A hydraulic cushion is set by a screw needle, and this piece carries the needle in the side of a steel block and stops anyone from unscrewing it under pressure. The block has an M10 × 1 hole with 8 mm of full thread, drilled to 9.5 mm. The needle has an M5 thread, and behind its seal a 5.95 mm collar whose outer face lies 11.3 mm below the block's surface when shut; its slotted end then stands 8.5 mm out. It should open about 3.5 turns and no further. Oil at 310 bar pushes it outward with 880 N. A thin M5 lock nut must fit on top. Outdoor use, 900 a year.

The stop is simply a sleeve too narrow for the collar. An M5 thread runs right through it, and its nose reaches 8.5 mm into the block. That leaves 2.8 mm for the collar, or 3.5 turns at 0.8 mm pitch. The sleeve itself is tightened to 15 N m with thread lock, so that it stays put when the lock nut is loosened. Its own hexagon may be turned only with the pressure off, as the needle comes out with it.

Hexagon bar of C45, 14 mm across flats, gives the spanner grip without milling, so the whole piece is turned. Both threads are cut in one chucking, which keeps the needle in line with its seat. Zinc plating protects it outdoors.

The head is 4 mm thick. With a thin lock nut on it, the slotted end of the needle still stands clear for a screwdriver. Under the head, a 1.5 mm relief lets the face pull down flat on the block. The last 1.5 mm of the nose are a plain 8.5 mm, so its tip can pass beyond the full thread into the 9 mm drilled hole.

The part in build123d (millimetres):

```python
"""Needle retainer. z = 0 is the face that is screwed down on the block; the nose lies below it."""

from collections import namedtuple
from build123d import *

Thread = namedtuple("Thread", "d pitch drill")
M5 = Thread(5, 0.8, 4.2)
M10_FINE = Thread(10, 1, 9)
LEAD_IN = 0.5
RETAINER_AF, RETAINER_HEX, RETAINER_IN = 14, 4, 8.5  # its nose stops the needle 3.5 turns from shut, with the O-ring still in its bore
RETAINER_FACE_D, RETAINER_NOSE_D, RETAINER_NOSE_L, RETAINER_RELIEF_W = 13.5, 8.5, 2, 1.5
HANGING = (Align.CENTER, Align.CENTER, Align.MAX)
UP = Rot(0, 0, 0)


def facing(way, *points):
    return Locations(*[Pos(*point) * way for point in points])


def half_section(*corners):
    """The half section of a round piece, from corners (diameter, z)."""
    with BuildSketch(Plane.XZ) as sketch:
        Polygon(*[(d / 2, z) for d, z in corners], align=None)
    return sketch.sketch


def hole(d, depth):
    Cylinder(d / 2, depth, align=HANGING, mode=Mode.SUBTRACT)


thread_start = RETAINER_NOSE_L - RETAINER_IN
with BuildPart() as retainer:
    with BuildSketch():
        RegularPolygon(RETAINER_AF / 2, 6, major_radius=False)
    extrude(amount=RETAINER_HEX)
    revolve(half_section((0, 0), (RETAINER_FACE_D + 2 * RETAINER_HEX, 0), (RETAINER_FACE_D, RETAINER_HEX), (0, RETAINER_HEX)), Axis.Z, mode=Mode.INTERSECT)
    revolve(half_section((0, -RETAINER_IN), (RETAINER_NOSE_D, -RETAINER_IN), (RETAINER_NOSE_D, thread_start - LEAD_IN), (M10_FINE.d, thread_start + LEAD_IN),
                         (M10_FINE.d, -RETAINER_RELIEF_W), (RETAINER_NOSE_D, -RETAINER_RELIEF_W), (RETAINER_NOSE_D, 0), (0, 0)), Axis.Z)
    with facing(UP, (0, 0, RETAINER_HEX)):
        hole(M5.d, RETAINER_HEX + RETAINER_IN)

result = retainer.part
```
